- An M3 signal stud passes through a live aluminium plate in a square insulated hole. This part lies on top of the plate and keeps the stud's washer and nut off it.
- The hole measures about 7.4 mm over its rounded corners at the plate's top.
- The metal washer above is 7 mm across; its nut clamps the joint.
- At least 1.5 mm of surface path between washer and plate, up to 60 V.
- The plate reaches 150 °C.
- The stud ends 24 mm above the plate, and the terminal parts take 14 mm of that.
- 40,000 a year.

A plain ring is enough, but its diameter has two jobs. It must reach past the square hole's corners to find a seat, and it must keep the metal washer's edge away from the plate. At 10 mm across it overlaps the corners by more than 1 mm.

From the metal washer's edge the surface path runs 1.5 mm outward and 2 mm down, 3.5 mm in all against the 1.5 mm required. Half of that margin can be lost to dirt or an off-centre washer.

The bore is 3.2 mm, close round the M3 thread, so the ring stays centred. The thickness of 2 mm leaves most of the stud to the terminals.

PPS with 40% glass holds the nut's pressure at 150 °C. Moulding gives the finished part, with 1° of taper outside and in the bore.

The model, in build123d:

```python
"""Insulating washer."""

from math import radians, tan
from build123d import *

CLEAR = {3: 3.2, 4: 4.5, 5: 5.5, 6: 6.6}
DRAFT = 1.5
TERMINAL_BUSH_D = 10
TERMINAL_FLOOR = 2


def lean(height, angle=DRAFT):
    return height * tan(radians(angle))


def outline(corners):
    """A face through (x, y) or (x, y, corner radius)."""
    with BuildSketch() as sketch:
        with BuildLine():
            Polyline([c[:2] for c in corners], close=True)
        make_face()
        for x, y, radius in (c for c in corners if len(c) == 3):
            fillet(sketch.vertices().sort_by_distance((x, y, 0))[0], radius)
    return sketch.sketch


def revolved(corners, arc=360):
    """A solid about z through (r, z) or (r, z, corner radius)."""
    with BuildPart() as body:
        with BuildSketch(Plane.XZ):
            add(outline(corners))
        revolve(axis=Axis.Z, revolution_arc=arc)
    return body.part


bore = CLEAR[3]
d = TERMINAL_BUSH_D
height = TERMINAL_FLOOR

result = revolved([(bore / 2, 0), (d / 2, 0), (d / 2 - lean(height, 1), height), (bore / 2 + lean(height, 1), height)])
```
